The arm of our tracked robot pivots at the tail on a 20 mm steel pin. Between the two brackets that it turns in, whose inner faces are 280 mm apart, the pin lies bare to rain, grit and loose cables. Please design a cover for that stretch. The arm's eyes sit outside the brackets, and their side play is set there by shims. Your part must therefore never be squeezed between the brackets or take side load, even if the welded hull pulls them in by a millimetre. It carries nothing but its own weight and the odd knock. It goes on before the pin is pushed through. We need 25 a year.

This part only covers, so the simplest stock will do: 25 mm round tube with a 2 mm wall, in 6061-T6, sawn to length and painted. Aluminium keeps it to about 0.11 kg and stands up to rain.

The 21 mm bore leaves about 0.5 mm all round the 20 mm pin. That is enough for paint and a slightly bent tube, and the pin still passes through easily at assembly.

Length is the one size that matters. At 278.5 mm the tube is 1.5 mm shorter than the gap between the brackets. If welding draws them together by 1 mm, 0.5 mm of play remains, so the tube cannot bind or upset the shimmed side play. A sawn end is good enough, because neither end locates anything. There are no holes or fixings: the pin holds the tube in place.

CAD program (build123d, mm):

```python
"""Shoulder sleeve."""

from build123d import *

HULL_Y = 140
SHOULDER_SLEEVE_L = 2 * HULL_Y - 1.5  # it only covers the pin; the shim packs set the arm's end play


def holes(d, points=((0, 0),), plane=Plane.XY, depth=None):
    """Holes square to a plane: through all, or as deep as depth on both sides of it."""
    with Locations(*[plane.location * Pos(*p) for p in points]):
        Hole(d / 2, depth)


def disc(d, z0, z1, at=(0, 0), plane=Plane.XY, mode=Mode.ADD):
    with Locations(plane.location * Pos(*at, (z0 + z1) / 2)):
        Cylinder(d / 2, z1 - z0, mode=mode)


with BuildPart() as tube:
    disc(25, 0, SHOULDER_SLEEVE_L)
    holes(21)

result = tube.part
```
